A powered glove moves the thumb by a strip along its back. To straighten the thumb, that strip has to lift its end from the palm side. Design the cloth that goes round the thumb and does this.

The strip lies flat over the nail side. Including a 0.8 mm seam allowance on each edge, it is about 35 mm wide at 44 mm from the tip and narrows to about 26 mm near the round end. The thumb is about 20 mm thick at its end joint, which lies 27 mm from the tip, and 17 mm near the tip; other wearers' thumbs are thicker. The joint bends 55°. Straightening it with 0.2 N m loads the cloth with about 12 N, some 17 mm beyond the joint. The wearer pushes the thumb in with little help from that hand. 20,000 a year are needed.

The strip already closes the back, so the sleeve is only the palm half: an open trough with a domed end, sewn to the strip along both edges and round the tip. Stretch laminate 1.5 mm thick follows the 55° bend and takes different thumbs.

It is 44 mm long, so it starts 17 mm behind the joint and supports the thumb on both sides of it. It is 34 mm wide and 25 mm deep at the mouth, falling to 25 and 20 mm near the tip. Inside, the mouth measures 31 x 23.5 mm, and a limp thumb finds its way in.

The domed end closes over the fingertip and stops the thumb from sliding through. A flat-cut piece would pucker there, so the laminate is drawn over a former, which sets the dome before sewing. The broad palm side spreads the 12 N.

The part in CadQuery (millimetres):

```python
"""Thumb sleeve."""

import math
import cadquery as cq

SLEEVE_T = 1.5
SLEEVE_L = 44
WIDE, MOUTH_DEPTH, NARROW, TIP_DEPTH = 34, 25, 25, 20
MOUTH = -SLEEVE_L  # the fingertip lies at x = 0
DOME = NARROW / 2 - 1


def half_width(x):
    """Of the sleeve."""
    return (WIDE + (NARROW - WIDE) * min(max((x - MOUTH) / (-8 - MOUTH), 0), 1)) / 2


def depth(x):
    return MOUTH_DEPTH + (TIP_DEPTH - MOUTH_DEPTH) * min(max(x - MOUTH, 0) / (-10 - MOUTH), 1)


def section(x, half, top, mid, power=2.4):
    """The outline across X at x: half a superellipse, from its flat bottom at mid up to top."""
    high = top - mid
    turns = [k * math.pi / 400 for k in range(401)]
    rise = [abs(math.sin(t)) ** (2 / power) if 0 < k < 400 else 0 for k, t in enumerate(turns)]
    fine = [
        cq.Vector(x, half * math.copysign(abs(math.cos(t)) ** (2 / power), math.cos(t)), mid + high * r)
        for t, r in zip(turns, rise)
    ]
    run = [0]
    for a, b in zip(fine, fine[1:]):
        run.append(run[-1] + (b - a).Length)
    points, i = [fine[0]], 0
    for k in range(1, 12):
        s = run[-1] * k / 12
        while run[i + 1] <= s:
            i += 1
        points.append(fine[i] + (fine[i + 1] - fine[i]) * ((s - run[i]) / (run[i + 1] - run[i])))
    points.append(fine[-1])
    ways = [cq.Vector(0, 0, way * run[-1] / 12) for way in (1, -1)]
    arch = cq.Edge.makeSpline(points, tangents=ways, parameters=list(range(13)), scale=False)
    bottom = cq.Edge.makeLine(cq.Vector(x, -half, mid), cq.Vector(x, half, mid))
    return cq.Wire.assembleEdges([arch, bottom])


def rounded(row, length):
    """Rows that close the end at row with a dome of that length."""
    x, half, top = row
    shares = (1, 0.99, 0.97, 0.93, 0.87, 0.8, 0.7, 0.6, 0.5, 0.4, 0.3, 0.2, 0.12)
    return [(x - length * (1 - math.sqrt(1 - f * f)), half * f, top * f) for f in shares]


def even(rows, count=20):
    """Rows at even steps, on curves that pass through the given ones and never overshoot them: a loft through uneven sections bulges."""
    steps = [math.hypot(b[0] - a[0], max(abs(b[1] - a[1]), abs(b[2] - a[2]))) for a, b in zip(rows, rows[1:])]
    rates = [[(v - u) / h for u, v in zip(a, b)] for a, b, h in zip(rows, rows[1:], steps)]
    slopes = [
        rates[0],
        *([2 * p * q / (p + q) if p * q > 0 else 0 for p, q in zip(a, b)] for a, b in zip(rates, rates[1:])),
        rates[-1],
    ]
    out = []
    for i in range(count):
        s, k = i * sum(steps) / (count - 1), 0
        while k < len(steps) - 1 and s > steps[k]:
            s, k = s - steps[k], k + 1
        t, h = s / steps[k], steps[k]
        out.append(tuple(
            (1 + 2 * t) * (1 - t) ** 2 * a + t * (1 - t) ** 2 * h * p + t * t * (3 - 2 * t) * b + t * t * (t - 1) * h * q
            for a, b, p, q in zip(rows[k], rows[k + 1], slopes[k], slopes[k + 1])
        ))
    return out


def sleeve_rows():
    """Sections up to the fingertip; the second lies at the mouth."""
    nose = -NARROW / 2 - 1
    stations = (*(MOUTH + (nose - MOUTH) * k / 6 for k in range(-1, 7)), 0)
    return [(x, half_width(x), depth(x)) for x in stations]


def sleeve_body(wall=0.0):
    """A smooth solid along X with a domed tip. With wall: the room inside, which runs 1 past the open end and the open bottom."""
    rows = sleeve_rows()
    if wall:
        near = [(rows[max(k - 1, 0)], rows[min(k + 1, len(rows) - 1)]) for k in range(len(rows))]
        rows = [
            (r[0], *(r[i] - wall * math.hypot(1, (b[i] - a[i]) / (b[0] - a[0])) for i in (1, 2)))
            for r, (a, b) in zip(rows, near)
        ]
        rows[0] = (rows[0][0] - 1, *rows[0][1:])
        rows[-1] = (rows[-1][0] - wall, *rows[-1][1:])
    rows = even(rows[:-1] + rounded(rows[-1], DOME - wall))
    mid = -1 if wall else 0
    return cq.Workplane(obj=cq.Solid.makeLoft([section(*r, mid) for r in rows]))


behind_mouth = cq.Workplane("YZ", origin=(MOUTH, 0, 0)).rect(80, 80).extrude(-20)

result = sleeve_body().cut(sleeve_body(SLEEVE_T)).cut(behind_mouth)
```
